The base joint of a robot arm is driven by a servo beside its hollow reducer, and this gear turns the reducer's input at a third of the motor's speed. The motor's pinion has 28 teeth of module 2.5 and stands 140 mm from the axis, its teeth reaching from 4 mm below to 26 mm above the input's end face. That end is 90 mm across with a 64 mm bore, and has six M6 threads on a 77 mm circle; a fixed cable tube, 58 mm in diameter, passes through the middle. The gear carries up to 156 N m at about 1000 rpm, in grease, and reverses constantly. There is 42 mm from the input's end to the ceiling above. Thirty are needed a year.

A ratio of three to a 28-tooth pinion gives 84 teeth, and 2.5 × (84 + 28) / 2 = 140 mm matches the shaft distance. At 156 N m the teeth carry only 1.5 kN over a face of 28 mm, so wear from constant reversing matters more than strength. I use 42CrMo4, hob the teeth and harden them by induction.

The gear must run true, so a recess of 90 mm, 4 deep, slips over the input's end and is ground after hardening. Six M6 screws clamp it there. At about 13 kN each and a friction of 0.15 they hold 450 N m, so no key is needed.

The 64 mm bore continues that of the input and leaves 3 mm round the fixed cable tube. With 24 mm of thickness above the input's end, the screw heads stay well below the ceiling.

The part in CadQuery (millimetres):

```python
"""J1 gear."""

import math
import cadquery as cq

CLEAR = {3: 3.4, 4: 4.5, 5: 5.5, 6: 6.6, 8: 9, 10: 11, 12: 13.5, 16: 17.5}  # ISO 273, medium
LEAD_IN = 0.8
BACKLASH = 0.05  # of each gear, in modules


def polar(radius, angle):
    return radius * math.cos(math.radians(angle)), radius * math.sin(math.radians(angle))


def involute(plane, module, teeth, backlash):
    """The outline of a 20 degree spur gear, with a tooth on +x."""
    pitch = module * teeth / 2
    base, tip, root = pitch * math.cos(math.radians(20)), pitch + module, pitch - 1.25 * module

    def roll(r):
        return math.tan(math.acos(base / r)) - math.acos(base / r)

    def half(r):
        return math.degrees((math.pi * module / 2 - backlash) / (2 * pitch) + roll(pitch) - roll(r))

    outline = plane.moveTo(*polar(root, -half(root)))
    for k in range(teeth):
        middle = k * 360 / teeth
        if k > 0:
            outline = outline.lineTo(*polar(root, middle - half(root)))
        outline = (
            outline
            .threePointArc(polar(pitch, middle - half(pitch)), polar(tip, middle - half(tip)))
            .threePointArc(polar(tip, middle), polar(tip, middle + half(tip)))
            .threePointArc(polar(pitch, middle + half(pitch)), polar(root, middle + half(root)))
        )
    return outline.close()


PILOT = 4
module, count = 2.5, 84
z0, z1 = -PILOT, 24
hub = 90  # the input's diameter
bore = 64
input_thread = 6

# The bore and the recess that sits on the reducer's input
opening = (
    cq.Workplane("XZ")
    .polyline([
        (0, z0),
        (hub / 2 + LEAD_IN, z0),
        (hub / 2, z0 + LEAD_IN),
        (hub / 2, 0),
        (bore / 2, 0),
        (bore / 2, z1 - 0.5),
        (bore / 2 + 0.5, z1),
        (0, z1),
    ])
    .close()
    .revolve(360, (0, 0), (0, 1))
)

gear = (
    involute(cq.Workplane("XY", origin=(0, 0, z0)), module, count, BACKLASH * module)
    .extrude(z1 - z0)
    .cut(opening)
    .faces(">Z")
    .workplane(origin=(0, 0, z1))
    .polarArray((hub + bore) / 4, 30, 360, 6)
    .hole(CLEAR[input_thread])
)

result = gear
```
